A rear wall closes the electronics bay of a small quadcopter and holds its video antenna, which is levered about whenever the machine tumbles.

Positions: x from the middle, h above the bay's floor.
- Side brackets: inner faces at x ±14.75, each with a slot 1.6 mm wide and 7.4 mm high at h 12.5, open to x ±18.75.
- Floor: 2 mm thick, with slots 7.4 x 1.6 mm at x ±9. It is screwed on last, at x ±17.5, and can spring slightly in the middle.
- Roof: underside at h 25, with a notch 8 mm wide in the middle for the battery lead.
- Antenna socket: SMA, 6.35 mm thread, flange screws 12 to 13 mm apart.
- A second cable, up to 8 mm thick, passes through.
- No room for separate fixing screws, and no rattle.
- 1,500 a year.

The slots call for 1.5 mm sheet. I rout it from carbon fibre and epoxy laminate, which is stiff for its mass and needs no bending or threads.

Four tabs replace screws: one into each bracket, reaching x 18.3, and two feet into the floor. Spread over three edges, they resist the antenna's leverage in every direction. To stop rattle the plate is 25.1 mm high in a 25 mm bay, so closing the floor clamps it. Only the land between the feet touches the floor, since that is where the floor can give; outside the feet the plate is only 24.9 mm high, which leaves 0.1 mm clear.

The antenna's 6.5 mm hole has a 4 mm hole above and below it, 13 mm apart, and sits 6 mm to one side. An 8.5 mm hole for the second cable sits as far to the other. A notch 8 mm wide in the top edge continues the roof's notch for the battery lead.

CAD program (CadQuery, mm):

```python
"""Tail plate, drawn flat: x from the middle, y upward from h 12.5. Below, only the land between the feet bears, where the floor can give."""

import cadquery as cq

BOTTOM_T = 2
THIN_T = 1.5
BAY_H = 25
BRACKET_T, BRACKET_X = 5.5, 17.5
INNER_X = BRACKET_X - BRACKET_T / 2
PLAY = 0.15  # drawn gap to each bracket, and to the floor outside the feet
LEAD_NOTCH_W = 8
TAB_L, TAB_ROOT_R = 4, 0.8  # roots for a 1.5 mm cutter


def tab(middle, root, tip):
    """Corners (along, out) of a tab on the edge at root."""
    a, b = middle - TAB_L / 2, middle + TAB_L / 2
    return [(a, root, TAB_ROOT_R), (a, tip, 0.5), (b, tip, 0.5), (b, root, TAB_ROOT_R)]


TAIL_TAB_X, TAIL_FOOT_X = 18.3, 9
PINCH = 0.05  # over the bay's height at each edge: the frame screws spring the bottom plate over it and clamp it
TAIL_NOTCH_Z = 7.7
TAIL_HOLE_X, LEAD_HOLE_D, LEAD_HOLE_Z = 6, 8.5, 3.3
SMA_D, SMA_Z, SMA_FLANGE, SMA_FLANGE_D = 6.5, -1.1, 13, 4  # SMA bulkhead socket


def symmetric(half):
    """The whole outline from its right half."""
    return half + [(-x, y, r) for x, y, r in reversed(half) if x]


def outline(corners, thickness):
    """A plate through the corners, each rounded by its radius."""
    body = cq.Workplane("XY").polyline([(x, y) for x, y, _ in corners]).close().extrude(thickness)
    for radius in sorted({r for _, _, r in corners if r}):
        points = [cq.Vector(x, y, thickness / 2) for x, y, r in corners if r == radius]
        body = (
            body.edges("|Z")
            .filter(lambda e: any((e.Center() - p).Length < 0.01 for p in points))
            .fillet(radius)
        )
    return body


half_w, half_h, heel = INNER_X - PLAY, BAY_H / 2 + PINCH, PLAY - BAY_H / 2
foot = [*tab(TAIL_FOOT_X, -half_h, heel - BOTTOM_T)[:3], (TAIL_FOOT_X + TAB_L / 2, heel, TAB_ROOT_R)]
edge = [(x, z, r) for z, x, r in tab(0, half_w, TAIL_TAB_X)]
plate = outline(symmetric([*foot, (half_w, heel, 0.5), *edge, (half_w, half_h, 0.5)]), THIN_T)

notch = (
    cq.Workplane("XY")
    .center(0, half_h)
    .slot2D(2 * (half_h - TAIL_NOTCH_Z), LEAD_NOTCH_W, 90)
    .extrude(THIN_T)
)
lead_hole = cq.Workplane("XY").center(-TAIL_HOLE_X, LEAD_HOLE_Z).circle(LEAD_HOLE_D / 2).extrude(THIN_T)
sma_holes = (
    cq.Workplane("XY")
    .center(TAIL_HOLE_X, SMA_Z)
    .circle(SMA_D / 2)
    .pushPoints([(0, -SMA_FLANGE / 2), (0, SMA_FLANGE / 2)])
    .circle(SMA_FLANGE_D / 2)
    .extrude(THIN_T)
)

result = plate.cut(notch).cut(lead_hole).cut(sma_holes)
```
